- A layer on top of a jewelry box's lid, between the lid's cover and a 1 mm top panel that is glued over it.
- Its job is to bury the end of the lock strap, so that the top looks nearly flat and feels soft.
- Datum: lid centre; front towards −y.
- The finished lid is 211 x 145 mm. The pad must not stand out past it.
- Lock strap: 44 mm wide and 2 mm thick. It comes over the front edge at x = 0 and ends at y = −47.5.
- Two handle posts, 6 mm in diameter, pass through at (±61, 0).
- The pad's edge is visible all round.
- 30,000 a year.

Without this layer the strap's 2 mm end would show as a step under the top panel. The pad is a sheet of imitation leather 1.5 mm thick with a notch for the strap. Only 0.5 mm of strap then stands above it, and the top panel takes that as a slight swell.

The notch is 44.2 wide, 0.1 mm clear at each side, and ends 0.2 mm beyond the strap. A wider one would leave a groove to be seen through the thin panel.

The outline is 210 x 144, half a millimetre inside the lid all round, with 1 mm corners. Since its edge shows, it is made of the same sort of leather as the lid's cover. The 6.2 mm holes clear the handle's posts.

Outline, notch and holes are all cut in one stroke of a steel-rule die.

The model, in OpenSCAD:

```openscad
// Lid pad.

$fn = 96;

SKIN = 0.5;
BOARD = 4;
FIT = 0.2;
CASE_W = 201;
CASE_D = 145;
CORE_W = CASE_W - 2 * SKIN;
CORE_D = CASE_D - 2 * SKIN;
LID_W = CORE_W + 2 * (BOARD + 2 * SKIN);
LID_PAD_T = 1.5;
STRAP_W = 44;
STRAP_LAP = 25;
HANDLE_HOLES = [[-61, 0], [61, 0]];
FITTING_POST = 6;
FITTING_HOLE = FITTING_POST + FIT;

module lid_top() {  // the top panel's outline and holes, which the pad shares
    difference() {
        offset(r = 1) offset(delta = -1)
            square([LID_W, CORE_D], center = true);
        for (p = HANDLE_HOLES)
            translate(p) circle(d = FITTING_HOLE);
    }
}

module strap_notch() {
    translate([0, -CASE_D / 2])
        square([STRAP_W + FIT, 2 * (STRAP_LAP + FIT)], center = true);
}

linear_extrude(height = LID_PAD_T)
    difference() {
        lid_top();
        strap_notch();
    }
```
